Two parallel arms join the handlebar of a heavy walk-behind machine to its pivot. Design one arm that serves on either side. Distances are from the pivot axis.

- A 38 mm steel cross bar passes through the arm at the pivot and is welded in.
- The handlebar's steel clamp is welded to the arm's end at 590 mm.
- A control panel lies on top, 25 mm above the pivot axis, and is held by one M5 screw at 322 mm and one at 561 mm. It comes off for service from above.
- Each grip takes 680 N downward, 0.91 m from the pivot.
- Hose water must not collect in the arm.

The machine is built 300 times a year, so 600 arms are needed.

680 N at 0.91 m is 619 N m at the pivot, mostly in one plane. A box tube set upright suits that and gives flat faces for the panel and the welds. I use 50 × 30 × 3 mm in S355.

The weakest section is at the pivot, where the 38.2 mm hole leaves 5.9 mm of side wall above and below. The stress there is about 150 MPa, against a yield of 355 MPa.

The tube is sawn to 632 mm, so 42 mm stand beyond the pivot. That leaves 23 mm of tube past the hole, enough for a push-in end plug 17 mm deep to clear the bar. The plug stops the jet but does not seal, and water also creeps in past the panel screws, as the rivet nuts are open below. Without a drain this water would collect in the arm, so a 6 mm hole goes through the middle of the underside, 21 mm beyond the pivot axis. That is 1 mm clear of the plug, at the low end when the handle is raised, and in the stub, which the grips' load does not bend; water reaches it through the 3 mm gap under the bar. While the handle is raised, the hollow plug keeps a few millilitres, which run out once the arm is level.

A 3 mm wall is thin for an M5 thread that is undone often. The two panel holes are therefore 7 mm, countersunk, for blind rivet nuts. They and the drain are drilled in a jig; the pivot hole is milled. Both arms are identical.

The part in CadQuery (millimetres):

```python
"""Handle arm."""

import cadquery as cq

PIVOT_BAR_D = 38
BEAM_W, BEAM_H, BEAM_WALL, BEAM_R, BEAM_X, BEAM_STUB, BEAM_L = 30, 50, 3, 5, 75, 42, 590
DESK_SCREWS = [(x, y) for x in (-BEAM_X, BEAM_X) for y in (-561, -322)]
RIVET_NUT = (7, 8, 12)  # hole, countersink, length
DRAIN_D, DRAIN_AT = 6, 21  # between the pivot bar and the end plug

bore = (
    cq.Workplane("XZ", origin=(0, BEAM_STUB, 0))
    .rect(BEAM_W - 2 * BEAM_WALL, BEAM_H - 2 * BEAM_WALL)
    .extrude(BEAM_STUB + BEAM_L)
    .edges("|Y")
    .fillet(BEAM_R - BEAM_WALL)
)
arm = (
    cq.Workplane("XZ", origin=(0, BEAM_STUB, 0))
    .rect(BEAM_W, BEAM_H)
    .extrude(BEAM_STUB + BEAM_L)
    .edges("|Y")
    .fillet(BEAM_R)
    .cut(bore)
    .cut(cq.Workplane("YZ").circle(PIVOT_BAR_D / 2 + 0.1).extrude(BEAM_W, both=True))
)
arm = (
    arm.copyWorkplane(cq.Workplane("XY", origin=(0, 0, BEAM_H / 2)))
    .pushPoints([(0, y) for x, y in DESK_SCREWS if x > 0])
    .cskHole(RIVET_NUT[0], RIVET_NUT[1], 90, depth=2 * BEAM_WALL)
)
arm = (
    arm.copyWorkplane(cq.Workplane("XY", origin=(0, 0, BEAM_WALL - BEAM_H / 2)))
    .pushPoints([(0, DRAIN_AT)])
    .hole(DRAIN_D, 2 * BEAM_WALL)  # drain, through the underside only
)

result = arm
```
